- Upper bridge of a folding propeller: it holds the top ends of both blade pivots.
- It rests on three columns of the hub below: 8 mm across on the shaft axis, 6 mm across at 12.5 mm to either side.
- An M4 screw passes the middle column, an M3 screw each outer one; their heads, 7 and 5.5 mm across, bear on this part.
- The pivots are 6 mm shoulder screws at 29 mm to either side. Their 10 mm heads seat 4 mm above the columns.
- At 4,400 rpm a blade pulls 2.1 kN outward, centred 7.5 mm below the middle of this part and 5.5 mm above the pivot's lower support.
- Outdoors, in fast air. It must not upset the balance.
- 800 a year.

Without an upper support the pivots would stick up as cantilevers. By levers, the cap takes 2.1 × 5.5 / 13 = 0.9 kN from each blade. The two pulls oppose each other and cancel along the cap.

The screws' seating height fixes the thickness at 4 mm. I make it 16 mm wide with round ends, 74 mm long. Beside a pivot hole 37 mm² is left, so the stress is about 24 MPa. That is low for 7075, which also stands up well to the pivots' pressure.

The pivot holes are 6.1 mm, a close fit on the shoulder because these carry the pull. The clamping screws have ordinary clearance, 4.5 and 3.4 mm.

A 1.5 mm chamfer runs round the top. It leaves a flat 13 mm wide, on which the 10 mm heads still bear fully. Milled from flat stock, the shape is the same on both sides of the shaft.

CAD program (build123d, mm):

```python
"""Hub cap."""

from build123d import *

M3_HOLE = 3.4
M4_HOLE = 4.5
BLADE_PIVOT, BLADE_PIN = 29, 6
HUB_POST_X = 12.5
CAP_W, CAP_T, CAP_BEVEL = 16, 4, 1.5

with BuildPart() as cap:
    with BuildSketch():
        SlotCenterToCenter(2 * BLADE_PIVOT, CAP_W)
    extrude(amount=CAP_T)
    chamfer(cap.faces().sort_by(Axis.Z)[-1].edges(), CAP_BEVEL)
    Hole(M4_HOLE / 2)
    with GridLocations(2 * HUB_POST_X, 0, 2, 1):
        Hole(M3_HOLE / 2)
    with GridLocations(2 * BLADE_PIVOT, 0, 2, 1):
        Hole((BLADE_PIN + 0.1) / 2)

result = cap.part
```
